This is the upper skin of a cargo drone's right wing. It gives the wing its shape and closes it over ribs and spars, which carry the bending.

X runs outboard from the root, Y aft from the root's leading edge. The wing is 2,062 long. Its chord tapers from 880 to 355, and the tip's leading edge lies at Y 735. Upper surface, as Bezier points in per cent of chord: (0,0) (0,5.5) (12,14) (42,17) (66,8.8) (100,0). The lower skin meets yours at the chord plane.

The aileron is 1,000 long, with a nose of 11.5 mm radius round a hinge line from X 1023, Y 896 to X 2018, Y 997. Ribs stand up to 400 apart.

In cruise the wing carries 500 N/m², in gusts 1,900. It stands in sun and rain. Keep it under 2.7 kg. 24 a year.

A smooth sheet of over a square metre, 24 times a year, suits vacuum forming over one tool. It curves only one way, but too tightly at the nose to be bent cold: the radius falls to about 11 mm at the tip. ASA stands sun and rain without a gel coat. The skin ends at the chord plane, where the surface is widest, so it comes off the tool without undercuts.

Mass sets the wall. At 1.8 mm, about 1.2 m² x 1.8 mm x 1.07 g/cm³ is 2.3 kg, inside the limit. So thin a sheet can ripple between ribs 400 mm apart in a gust. I accept that, because the spars carry the bending.

The skin stops 0.08 mm above the chord plane, which is half a glue line to the lower skin.

Over the aileron it ends 12 mm ahead of the hinge line, 0.5 mm clear of the 11.5 mm nose, and 3 mm beyond each end. The cut-out's corners are rounded to 3.2 mm, so that they don't start cracks. Outboard of the aileron the skin runs on to the trailing edge.

CAD program (CadQuery, mm):

```python
"""Wing top right."""

import math
import cadquery as cq

BOND = 0.1  # glue line
SEAM = 0.16  # glue line between two butting skins
ROOT_X = 436
ROOT_CHORD = 880
WING_FOIL = ((0, 0), (0, 5.5), (12, 14), (42, 17), (66, 8.8), (100, 0))  # upper side

HALF_SPAN = 2500
ROOT_GAP = 1.5
WING_SPAN = HALF_SPAN - ROOT_X - ROOT_GAP
TIP_CHORD = 355
SWEEP = 735  # how far the tip's leading edge lies aft of the root's
WALL = 1.8  # upper skin
FLAP = 1000  # length of the control surface
FLAP_END = 2018  # X at which its hinge line ends
FLAP_CHORD = 88
FLAP_GAP = 2
SKIN_LIP = 12


def bezier(points, t):
    while len(points) > 1:
        points = [[u + (v - u) * t for u, v in zip(a, b)] for a, b in zip(points, points[1:])]
    return points[0]


def blunt(wall):
    """Half the thickness of a trailing edge."""
    return 1.04 * wall + BOND


def lead(x):
    return SWEEP * x / WING_SPAN


def chord(x):
    return ROOT_CHORD + (TIP_CHORD - ROOT_CHORD) * x / WING_SPAN


def foil_point(x, t, inset=0.0):
    """Y and Z of the upper surface at X = x, t from 0 to 1 along its curve.
    inset moves it inward, square to the surface."""

    def at(x, t):
        u, h = bezier(WING_FOIL, t)
        return lead(x) + chord(x) * u / 100, chord(x) * h / 100 + blunt(WALL) * u / 100

    (y, z), (y1, z1), (y2, z2) = at(x, t), at(x, t + 1e-6), at(x + 1, t)
    length = math.hypot(y1 - y, z1 - z)
    ny, nz = (z - z1) / length, (y1 - y) / length
    lean = ny * (y2 - y) + nz * (z2 - z)
    depth = inset * math.hypot(1, lean)
    return y - ny * depth, z - nz * depth


def half_foil(inset, run_out, first=-0.02):
    """The upper side of the wing as a solid, or the room inside its skin. It reaches past the chord plane, the ends and the trailing edge."""
    wires = []
    for x in (-run_out, WING_SPAN / 2, WING_SPAN + run_out):
        points = [foil_point(x, first + (1.015 - first) * k / 40, inset) for k in range(41)]
        base = -(12 + inset)
        wires.append(
            cq.Workplane("YZ", origin=(x, 0, 0))
            .spline(points, parameters=list(range(len(points))))
            .lineTo(points[-1][0] + 2, base)
            .lineTo(points[0][0] - 1, base)
            .close()
            .val()
        )
    return cq.Workplane(obj=cq.Solid.makeLoft(wires))


def hinge():
    """The hinge line in plan, from the control surface's inner end: X outboard along it, Y aft."""
    along = cq.Vector(WING_SPAN, SWEEP + TIP_CHORD - ROOT_CHORD, 0).normalized()
    end = cq.Vector(FLAP_END, lead(FLAP_END) + chord(FLAP_END) - FLAP_CHORD / along.x, 0)
    return cq.Plane(origin=end - along * FLAP, xDir=along, normal=(0, 0, 1))


def skin_plan():
    """What is kept of the skin, in plan, as a tall block."""
    opening = (
        cq.Workplane(hinge())
        .moveTo(-FLAP_GAP - 1, -SKIN_LIP)
        .rect(FLAP + 2 * (FLAP_GAP + 1), 2 * FLAP_CHORD + SKIN_LIP, centered=False)
        .extrude(200)
        .edges("|Z")
        .fillet(3.2)
    )
    return (
        cq.Workplane("XY", origin=(0, 0, SEAM / 2))
        .polyline([(0, -20), (0, ROOT_CHORD), (WING_SPAN, SWEEP + TIP_CHORD), (WING_SPAN, SWEEP - 20)])
        .close()
        .extrude(150)
        .cut(opening)
    )


result = half_foil(0, 12).intersect(skin_plan()).cut(half_foil(WALL, 16))
```
